One nut holds the inside of our cabinet cooler together. It runs on the stainless hot tube, M14 x 1, and pulls it up against an aluminium post. The post's top is the datum; it is 17 mm outside, chamfered 0.3, 14.5 inside.

- The gap between post and tube leads into the cabinet, so the nut must close it.
- A relief disc slides on the post. Its hub, 20 mm outside and 17.5 inside, must stop on the nut at 0.
- The disc's spring, 22.5 mm outside and 21.1 inside, needs a centred seat at 2.5.
- A porous exhaust sleeve, 28 x 22 mm, stands centred on the nut at 9.5.
- A heat shield of 42 mm bore surrounds everything above 4.5. Hot exhaust, up to 130 °C, passes down inside it.
- The valve body starts at 17.

Torque is 4 Nm; the valve body, tightened later, raises the clamp load to 2.1 kN. Make 1,500 a year.

Besides the tube, four parts meet this nut at three heights, so it is a stack of turned steps on a hexagon. Sawn from 6061 hexagon bar, it needs no milled flats. Spring seat and thread are cut in one chucking, so the seat is square to the tube.

The lower hub is 20 mm across. It covers the post's end, overhangs it by a flat 1.2 mm to stop the disc, and centres the spring. The post's chamfered end, 16.4 over 14.5 mm, carries 2,100/46 = 46 MPa, which 6061 bears easily.

The hexagon is 30 mm across flats. After its corner chamfers a 29.4 mm face remains, enough to support the whole 28 mm sleeve. Its corners still clear the shield by 3.7 mm, so the exhaust gets past. A 21.8 mm spigot, 3 mm high, centres the sleeve.

The thread runs the full 12.5 mm. With half of that cylinder in shear, the load gives 2,100/(π x 14 x 12.5/2) = 8 MPa.

The model, in build123d:

```python
"""Tube nut."""

from build123d import *

EDGE = 0.3
SLIP = 0.2
HOT_D = 14
HUB_D = 20
TIE_AF, TIE_HEX_Z, TIE_HEX_TOP, TIE_H = 30, 2.5, 9.5, 12.5
POROUS_BORE = 22
UPWARD = (Align.CENTER, Align.CENTER, Align.MIN)


def boss(d, bottom, top, mode=Mode.ADD):
    with Locations((0, 0, bottom)):
        Cylinder(d / 2, top - bottom, align=UPWARD, mode=mode)


def bore(d, bottom, top):
    boss(d, bottom, top, Mode.SUBTRACT)


def hexagon(af, bottom, top):
    """A length of hexagon bar with its corners chamfered at both ends."""
    with BuildPart() as piece:
        boss(af * 1.2, bottom, top)
        chamfer(piece.edges().filter_by(GeomType.CIRCLE), af * 0.1 + EDGE)
        with BuildSketch(Plane.XY.offset(bottom)):
            RegularPolygon(af / 2, 6, major_radius=False)
        extrude(amount=top - bottom, mode=Mode.INTERSECT)
    return piece.part


def rims(piece, *circles):
    """The round edges at the given (diameter, height) pairs."""
    return [edge for edge in piece.edges().filter_by(GeomType.CIRCLE) for d, z in circles
            if abs(edge.radius - d / 2) < 0.001 and (edge.arc_center - Vector(0, 0, z)).length < 0.001]


with BuildPart() as nut:
    add(hexagon(TIE_AF, TIE_HEX_Z, TIE_HEX_TOP))
    boss(HUB_D, 0, TIE_HEX_Z)
    boss(POROUS_BORE - SLIP, TIE_HEX_TOP, TIE_H)
    bore(HOT_D, 0, TIE_H)
    chamfer(rims(nut, (HUB_D, 0), (POROUS_BORE - SLIP, TIE_H)), EDGE)

result = nut.part
```
